- The surface a drummer sits on: it covers the cushion of a round stool.
- Cushion: foam, 286 mm across at the top, with its upper edge rounded to 5 mm. It sinks under up to 900 N and springs back.
- Side covering: a ring of 1 mm cloth, 290 mm outside. Its upper edge lies 9.5 mm below the finished top of the seat, and about 1 mm is free between ring and foam.
- The two coverings must be joined all round, with no raw edge in sight and no ridge under the thighs.
- Sweat, spilled drinks and denim. It must wipe clean.
- Quantity: 50,000 a year, for a low-priced stool.

A wipeable surface that follows soft foam points to vinyl-coated cloth. I use it 1 mm thick, in black, cut as a plain disc and pulled over the cushion.

The disc stays flat over the middle and rolls round the foam's 5 mm edge, which gives the seat a 6 mm outer radius. It reaches the full 290 mm there, then turns in by 45° at a tighter 5 mm outer radius and runs down behind the side ring. At 6 mm the roll would run about 0.3 mm into the ring's folded edge.

About 6 mm lies inside the ring as the seam allowance. The disc's raw edge is hidden there. The ring's would not be: left plain, its 1 mm cut edge would face up under the roll and could be seen. So I ask the ring's designer to cut its strip 6 mm taller and turn that much down inside, with the fold 9.5 mm below the top. The stitches pass through all three layers. The turned-down edge takes up the 1 mm between ring and foam, so the disc's allowance sits 1 mm further in and presses about 1 mm into the foam, which gives way. The joint ends up on the side of the seat, 9.5 mm below the top, so the thighs do not press on it.

One disc without darts keeps cutting and sewing short. Measured along the drawn section the disc is 317 mm across, but its edge is sewn in at 285 mm. Cut to 317 mm it would have about 11% too much cloth there, and would pucker. So I have it cut smaller, about 290 mm across, from vinyl on a knitted backing that stretches the missing 9% as the cover is pulled down over the rounded edge. The model below shows the disc as sewn, not as cut.

CAD program (CadQuery, mm):

```python
"""Cover top. Its edge rolls into the seam, and its allowance lies inside the band's turned-down edge.

Drawn as sewn; cut as a disc about 290 across, from vinyl on a knitted backing.
"""

from math import cos, radians, sin
import cadquery as cq

SEAT_D = 290
SEAT_EDGE_R = 6
CLOTH_T = 1
SEAM_LAP = 6
SEAM_TUCK = 45
TUCK_R = 5  # outer radius below the widest point; clears the band's folded edge

tuck = radians(SEAM_TUCK)
slope = (2 * CLOTH_T - (TUCK_R + CLOTH_T) * (1 - cos(tuck))) / sin(tuck)
flat_r = SEAT_D / 2 - SEAT_EDGE_R


def roll_end(radius, length=0):
    """Point where the edge roll ends, or a length further down the slope."""
    return (
        SEAT_D / 2 - TUCK_R + radius * cos(tuck) - length * sin(tuck),
        -SEAT_EDGE_R - radius * sin(tuck) - length * cos(tuck),
    )


inner_r = TUCK_R - CLOTH_T
lap_r = SEAT_D / 2 - 2 * CLOTH_T  # inside the band and its turned-down edge
lap_top = roll_end(TUCK_R + CLOTH_T, slope)[1]

result = (
    cq.Workplane("XZ")
    # outer face of the cloth
    .moveTo(0, 0)
    .lineTo(flat_r, 0)
    .tangentArcPoint((SEAT_D / 2, -SEAT_EDGE_R), relative=False)
    .tangentArcPoint(roll_end(TUCK_R), relative=False)
    .lineTo(*roll_end(TUCK_R, slope))
    .tangentArcPoint((lap_r, lap_top), relative=False)
    .lineTo(lap_r, lap_top - SEAM_LAP)
    # inner face of the cloth
    .lineTo(lap_r - CLOTH_T, lap_top - SEAM_LAP)
    .lineTo(lap_r - CLOTH_T, lap_top)
    .tangentArcPoint(roll_end(inner_r, slope), relative=False)
    .lineTo(*roll_end(inner_r))
    .tangentArcPoint((SEAT_D / 2 - CLOTH_T, -SEAT_EDGE_R), relative=False)
    .tangentArcPoint((flat_r, -CLOTH_T), relative=False)
    .lineTo(0, -CLOTH_T)
    .close()
    .revolve(360, (0, 0, 0), (0, 1, 0))
)
```
